Cell monitoring, interlock and wake signals pass from one battery module to the next through six small sockets, each of which takes a 2 mm pin and carries 20 mA. Measured from the deck on which its shoulder rests, the socket stands in a hole that narrows from 4.7 to 4.4 mm and is 15.5 mm deep, and the pin's tip, pointed over its last 1 mm, comes down to 8.5 mm; it must meet the socket last of all contacts, with about 3 mm to go. Below, the deck is 2.5 mm thick with a 2.97 mm hole, sealing resin fills the next 3.5 mm and must hold the socket against the pin's pull, and a 0.2 mm² wire is soldered on beyond it; 600,000 sockets a year.

Contact order is set by height. The socket ends 12.5 mm above the deck, so the full width of the pin enters with about 3 mm to go.

It is turned from beryllium copper, because it has to grip the pin by its own spring. Gold plating keeps the contact clean at currents as small as 20 mA.

One 0.6 mm slit, 11.5 mm deep, makes two fingers 2.6 mm across. Their 1.9 mm bore opens by 0.1 mm on the pin. Long fingers with a 0.35 mm wall do that gently, and the mouth is chamfered to 2.3 mm to take the pointed tip.

A 4 mm head rests on the deck and takes the push. The 3 mm shank is a light press fit in the 2.97 mm hole. Against pull, it has a groove 2.2 mm across, from 3.5 to 5 mm below the shoulder, which the resin fills and locks.

The solder cup, 1.3 mm wide and 4 mm deep, begins where the resin ends, so it stays clean for the wire.

The model, in build123d:

```python
"""Signal socket."""

from build123d import *

cup_l = 4
socket_l = 12.5
finger_l = 11.5
signal_head = 4
signal_shank = 3
signal_tail = 10
cup_d = 1.3
neck_d, neck_at, neck_l = 2.2, 3.5, 1.5  # a groove in the signal contacts' tails, which the potting locks
signal_mouth, signal_finger_d, signal_lead_in = 1.9, 2.6, 0.2
slit = 0.6


def level(z):
    return Plane.XY.offset(z)


def turned(*profile):
    """Revolves (diameter, z) points about Z."""
    with BuildPart() as p:
        with BuildSketch(Plane.XZ):
            Polygon(*[(d / 2, z) for d, z in profile], align=None)
        revolve(axis=Axis.Z)
    return p.part


def contact_tail(d, run, hole, depth):
    """A contact's shank below its shoulder at z = 0, and the hole for its screw or wire."""
    return [(0, depth - run), (hole, depth - run - 0.3 * hole), (hole, -run), (d - 0.6, -run), (d, 0.3 - run), (d, 0)]


def signal_end():
    *cup, shoulder = contact_tail(signal_shank, signal_tail, cup_d, cup_l)
    return [*cup, (signal_shank, -neck_at - neck_l), (neck_d, -neck_at - neck_l), (neck_d, -neck_at), (signal_shank, -neck_at), shoulder]


root = socket_l - finger_l
body = turned(*signal_end(), (signal_head, 0), (signal_head, root), (signal_finger_d, root),
              (signal_finger_d, socket_l), (signal_mouth + 2 * signal_lead_in, socket_l), (signal_mouth, socket_l - signal_lead_in),
              (signal_mouth, root), (0, root - 0.3 * signal_mouth))
with BuildPart() as p:
    add(body)
    with BuildSketch(level(socket_l)):  # two fingers, 0.1 closer than the pin
        Rectangle(2 * signal_head, slit)
    extrude(amount=-finger_l, mode=Mode.SUBTRACT)

result = p.part
```
